We need the right-hand side skirt of a rail cart. Heights are from the axles, lengths from the cart's middle; the rail is 150 mm below the axles.

It fits between end plates at ±1785 and under the deck at 498. Six 10 mm plates meet its inside at -1305, -790, -275, 240, 755 and 1270, each with 60 mm tall tabs centred at heights 200 and 420 and standing out 4 mm. With the wheels at ±1300, fitters must reach from the side: the outer bearings; rim screws on a 200 mm circle; adjusting screws at height 101, from 1099 to 1501; and current collectors from 1042 to 1150.

It also carries grease unions M14 at ±1538, height 40, and a brake release guide M16 at -864.5, height 78. Lifting rings, 140 mm across with 60 mm holes, are welded on at ±1020, height 340. The cart weighs 3.2 t. Stay at least 80 mm above the rail. 60 a year.

Most of this skirt is access and fixing points, so it is one flat 8 mm S235 plate with everything laser-cut in a single run.

An arch over each wheel runs from 1000 to 1510 mm and up to height 130. That opens the collectors, the rim screws and the adjusting screws; the outermost one's head comes right up to the arch's rounded corner. Corners of 50 mm radius keep the stress down where the plate narrows to 368 mm.

Twelve slots of 10.5 x 60.5 mm take the tabs. The tabs fill only half the thickness, so each slot can be welded full from outside, where the inside can no longer be reached. Lifting holes are 60 mm, matching the rings that double the plate there; each carries about 7.8 kN in a straight lift. Grease unions get 14.5 mm holes and the release guide 16.5 mm. The lower edge is at -40, 110 mm above the rail.

The model, in FreeCAD:

```python
"""Handle skirt."""

import math
import FreeCAD as App
import Part
from FreeCAD import Vector

RAIL_H = 107
SLEEVE_T = 3
SOLE_T = 12
RAIL_Z = SOLE_T + SLEEVE_T
RAIL_TOP = RAIL_Z + RAIL_H
TREAD_Z = RAIL_TOP - 0.04  # tread and rail flatten by this much under the rated load
WHEEL_D = 300
AXLE_Y = 1300
AXLE_Z = TREAD_Z + WHEEL_D / 2
HOUSING_H = 110
STAGES = ((3, 24, 56, -66, 60), (2, 16, 80, -2, 40), (1.5, 16, 97, 42, 25))  # from the axle: module, pinion, wheel, start and width of the teeth
REDUCER_TILT = 15
LEVER_L = 145
PULL_HOLE = 16.5
SHAFTS = [sum(m * (pinion + wheel) / 2 for m, pinion, wheel, *_ in STAGES[:k]) for k in range(4)]  # from the axle
TILT = math.radians(REDUCER_TILT)
ROPE_AT = (SHAFTS[3] * math.cos(TILT) + LEVER_L - AXLE_Y, SHAFTS[3] * math.sin(TILT))  # length from the cart's middle, and height from the axles
DECK_L = 3600
DECK_T = 12
DECK_H = 660
DECK_LIP = 5
END_T = 10
END_DOWN = 550
DECK_TOP = TREAD_Z + DECK_H
INNER = DECK_L / 2 - DECK_LIP - END_T  # inner face of the end plates
TOP = DECK_H - DECK_T - WHEEL_D / 2
SEAT_T = 45
SEAT_RECESS = 20
SHIM_T = 1
NOTCH_Z = HOUSING_H + SHIM_T + SEAT_T - SEAT_RECESS
TABS_Z = (20, 200, 420)
TAB_L = 60
TAB_PLAY = 0.5
HIGH_TABS = [z for z in TABS_Z if z > NOTCH_Z]
SKIRT_LOW = DECK_TOP - END_DOWN - AXLE_Z
GREASE_Y, GREASE_Z, GREASE_HOLE = 1538, 40, 14.5  # lines from the inner bearings end in the skirts
BEAM_PITCH, BEAMS = 515, 6
BEAM_Y = [INNER - (BEAMS - k) * BEAM_PITCH for k in range(BEAMS)]
RIB_T = 10
SKIRT_T = 8
ARCH_Y, ARCH_Z, ARCH_R = (1000, 1510), 130, 50
LIFT_Y = 1020
LIFT_Z = 340
LIFT_HOLE = 60
SIDES = (-1, 1)


def rod(d, x, y, z0, z1):
    """A round bar along z."""
    return Part.makeCylinder(d / 2, abs(z1 - z0), Vector(x, y, min(z0, z1)))


def block(w, h, x, y, z0, z1):
    """A rectangular bar along z."""
    return Part.makeBox(w, h, abs(z1 - z0), Vector(x - w / 2, y - h / 2, min(z0, z1)))


def outline(points):
    """A face through corner points; a third number rounds that corner."""
    corners = [Vector(p[0], p[1], 0) for p in points]
    edges, ends = [], []
    for i, (p, corner) in enumerate(zip(points, corners)):
        start = end = corner
        if len(p) == 3:
            r = p[2]
            u = (corners[i - 1] - corner).normalize()
            v = (corners[(i + 1) % len(corners)] - corner).normalize()
            half = u.getAngle(v) / 2
            start = corner + u * (r / math.tan(half))
            end = corner + v * (r / math.tan(half))
            middle = corner + (u + v).normalize() * (r / math.sin(half) - r)
            edges.append(Part.Arc(start, middle, end).toShape())
        ends.append((start, end))
    for i in range(len(ends)):
        edges.append(Part.LineSegment(ends[i - 1][1], ends[i][0]).toShape())
    return Part.Face(Part.Wire(Part.sortEdges(edges)[0]))


def mirrored(points):
    """The right half of an outline, completed by its left half."""
    return points + [(-p[0], *p[1:]) for p in reversed(points)]


def tab_slots(places, heights, t, through):
    """Slots for the tabs of plates of thickness t."""
    return [block(t + TAB_PLAY, TAB_L + TAB_PLAY, y, z, 0, through) for y in places for z in heights]


def make_skirt():  # the arches open the outer bearings, the rim screws and the collectors
    low, (a, b) = SKIRT_LOW, ARCH_Y
    face = outline(mirrored([(a, low, 10), (a, ARCH_Z, ARCH_R), (b, ARCH_Z, ARCH_R), (b, low, 10), (INNER, low), (INNER, TOP)]))
    holes = [rod(LIFT_HOLE, e * LIFT_Y, LIFT_Z, 0, SKIRT_T) for e in SIDES]
    holes += [rod(GREASE_HOLE, e * GREASE_Y, GREASE_Z, 0, SKIRT_T) for e in SIDES]
    holes += tab_slots(BEAM_Y, HIGH_TABS, RIB_T, SKIRT_T)
    return face.extrude(Vector(0, 0, SKIRT_T)).cut(holes)


skirt = make_skirt().cut(rod(PULL_HOLE, *ROPE_AT, 0, SKIRT_T))

result = skirt
Part.show(result)
```
